A cap is needed for the filler of a 10 litre farm-chemical tank on a spraying drone, 100 a year, opened and shut by gloved hands at every refill. The upright neck is 56 mm outside and 22 mm tall, with two turns of right-hand S60 x 6 canister thread, its flanks at 15 degrees. A foam ring, 62.5 mm outside, 48 mm inside and 2.5 mm thick, must stay in the cap and be squeezed to 1.7 mm on the neck's rim. While the pump draws liquid, air has to enter through a bought duckbill valve made for a 6 mm hole, and the aircraft's frame leaves a radius of 43 mm free around the neck's axis.

HDPE stands up to farm chemicals, and at 100 a year turning from rod needs no mould. The thread is cut on the lathe and the grip is milled.

The cap is 76 mm across, which leaves 5 mm to the frame. Twelve flutes, 1.5 mm deep, give a wet glove something to hold. They stop 6 mm short of the mouth, which stays a full ring.

Inside, the bore clears the neck by 0.4 mm all round. The thread groove is wider than the neck's rib, 2.4 mm against 1.8 at the crest, so a moulded neck still runs freely. Both ends of the thread are chamfered.

Behind the thread is a relief 61.2 mm wide and 7 mm deep. The 62.5 mm foam ring springs into it and stays there when the cap comes off. The 20 mm depth covers the whole neck thread. A 6 mm hole through the 4 mm top takes the valve.

CAD program (FreeCAD, mm):

```python
"""Filler cap."""

import math
import FreeCAD as App
import Part
from FreeCAD import Vector

NECK_D = 56
FILLER_CAP = dict(core=NECK_D, major=60, pitch=6, outer=76, depth=20, floor=4, relief=7)  # canister thread S60 x 6
THREAD_FLANK = 15
THREAD_PLAY = 0.4
THREAD_CREST = 0.3
THREAD_TROUGH = 0.4
THREAD_CHAMFER = 1.3  # blunts both ends of a cap's thread
CAP_GAP = 1.7
VENT_D = 6
FLUTES, FLUTE_D, FLUTE_DEPTH, FLUTE_RIM = 12, 8, 1.5, 6  # the caps' grip
Z = Vector(0, 0, 1)


def half_section(points):
    """The face of (radius, z) points that a round piece is revolved from."""
    corners = [Vector(r, 0, z) for r, z in points]
    return Part.Face(Part.makePolygon(corners + corners[:1]))


FLANK = math.tan(math.radians(THREAD_FLANK))


def thread_turns(inner, outer, crest, pitch, z, count):
    """Turns of a right-handed trapezoidal rib, its middle at z where it starts on +x."""
    root = crest + 2 * (outer - inner) * FLANK
    section = half_section([(inner, -root / 2), (outer, -crest / 2), (outer, crest / 2), (inner, root / 2)])
    helix = Part.Wire(Part.makeHelix(pitch, pitch, outer).Edges)
    turn = helix.makePipeShell([section.OuterWire], True, True)
    return [turn.translated(Vector(0, 0, z + k * pitch)) for k in range(count)]


def trough_z(pitch):
    """Where a cap's trough passes +x: screwed home, its flank bears on the neck's rib."""
    return CAP_GAP + pitch / 2 - (THREAD_TROUGH - THREAD_CREST) * pitch / 2 - THREAD_PLAY * FLANK + 0.03


def cap_profiles(core, major, pitch, outer, depth, floor, relief):
    """Outside and bore of a screw cap: the gasket's seat at z = 0, the mouth above."""
    r, bore, free = outer / 2, core / 2 + THREAD_PLAY, major / 2 + THREAD_PLAY + 0.2
    return ([(r - 2, -floor), (r, 2 - floor), (r, depth - 0.5), (r - 0.5, depth)],
            [(free, depth), (bore, depth - THREAD_CHAMFER), (bore, relief + THREAD_CHAMFER), (free, relief), (free, 0)])


def screw_cap(sizes, port):
    outside, bore = cap_profiles(**sizes)
    profile = half_section([(0, -sizes["floor"]), *outside, *bore, (0, 0)])
    cap = profile.revolve(Vector(0, 0, 0), Z, 360)
    pitch = sizes["pitch"]
    for turn in thread_turns(bore[1][0] - 0.5, sizes["major"] / 2 + THREAD_PLAY, THREAD_TROUGH * pitch, pitch, trough_z(pitch), math.ceil(sizes["depth"] / pitch)):
        cap = cap.cut(turn)
    cap = cap.cut(Part.makeCylinder(port / 2, sizes["floor"], Vector(0, 0, 0), -Z))
    flute = Part.makeCylinder(
        FLUTE_D / 2,
        sizes["depth"] + sizes["floor"],
        Vector((sizes["outer"] + FLUTE_D) / 2 - FLUTE_DEPTH, 0, sizes["depth"] - FLUTE_RIM),
        -Z,
    )
    for k in range(FLUTES):
        cap = cap.cut(flute.rotated(Vector(0, 0, 0), Z, k * 360 / FLUTES))
    return cap.removeSplitter()


result = screw_cap(FILLER_CAP, VENT_D)
Part.show(result)
```
